Two of these close the cross bore of a door closer and carry its spindle, so 100,000 are needed a year. Depths are from the housing's boss face, inward.
- Housing: seal bore 24.4 mm to 2.1 mm deep; M24×1 thread to 8 mm; 22 H7 register from 9.5 mm on.
- Spindle journal: 12 mm. The pinion's end face lies 14.2 mm deep, with a 0.5 mm thrust washer before it and about 0.2 mm of play wanted.
- Needle bearing 12 × 16 × 10 mm, true to the register within 0.05 mm; radial load up to 4 kN.
- O-rings: 22 × 1.5 mm to the housing, 12 × 1.5 mm to the spindle.
- Outside, a 17 mm hub turns with its end 1.1 mm above the boss face. A 33 mm wide notch in a cover surrounds the nut.
- It is tightened with a socket, in oil, indoors.

The hard requirement is the bearing's 0.05 mm, which a thread can't give. I add a plain nose, 21.99 mm across and 6 mm long, that enters the register. Nose, thread, bearing seat and seal groove are cut in one chucking, so they run true to each other.

Free-cutting steel 11SMnPb30 in hexagon bar suits this much turning and supplies the wrench faces. At 27 mm across flats the corners measure 31.2 mm and clear the notch. The nut is zinc-plated.

The nose ends 13.5 mm deep. With the washer, that leaves 0.2 mm before the pinion. The bearing presses into a 15.98 mm seat, 10.2 mm deep, with the spindle's O-ring groove behind it. A 22 mm neck under the head takes the other ring.

The hub would foul a plain 2.5 mm head, so a recess 17.6 mm across and 2 mm deep lets it dip in.

The model, in CadQuery:

```python
"""Bearing nut."""

import math

import cadquery as cq

EDGE, THREAD_LEAD = 0.4, 1  # broken edges; the chamfer that starts a thread
LEAD_IN = 0.3
NUT_M = 24
REGISTER_D = 22  # bored through both bosses in one pass: it centres the nuts' noses, and so keeps the bearings in line
GLAND_H = 1.2
GLAND_L = 2.1
JOURNAL_D = 12
BEARING_SEAT_D = 15.98
NUT_AF, NUT_HEAD_T, NUT_L, NUT_NECK_D, NUT_HOLE_D = 27, 2.5, 13.5, 22, 12.2
NUT_NOSE_D, NUT_NOSE_L, NUT_SEAT_L = REGISTER_D - 0.01, 6, 10.2
NUT_RECESS_D, NUT_RECESS_L = 17.6, 2  # the hub dips into it

neck, major, nose, end = NUT_NECK_D / 2, NUT_M / 2, NUT_NOSE_D / 2, NUT_NOSE_L - NUT_L
shank = (  # neck, thread and nose
    cq.Workplane("XZ")
    .polyline([(0, 0), (0, -NUT_L), (nose, -NUT_L), (nose, end), (major, end + THREAD_LEAD), (major, -GLAND_L), (neck, -GLAND_L), (neck, 0)])
    .close()
    .revolve(360, (0, 0, 0), (0, 1, 0))
    .faces("<Z").edges().chamfer(EDGE)
)
nut = (
    cq.Workplane("XY")
    .polygon(6, NUT_AF / math.cos(math.pi / 6))
    .extrude(NUT_HEAD_T)
    .union(shank)
    .faces(">Z").workplane()
    .cboreHole(NUT_HOLE_D, NUT_RECESS_D, NUT_RECESS_L)
    .faces("<Z").workplane()
    .circle(BEARING_SEAT_D / 2).cutBlind(-NUT_SEAT_L)
    .faces("<Z").workplane()
    .circle(JOURNAL_D / 2 + GLAND_H).cutBlind(-(NUT_SEAT_L + GLAND_L))
    .faces("<Z").edges(cq.selectors.RadiusNthSelector(0)).chamfer(LEAD_IN)
)

result = nut
```
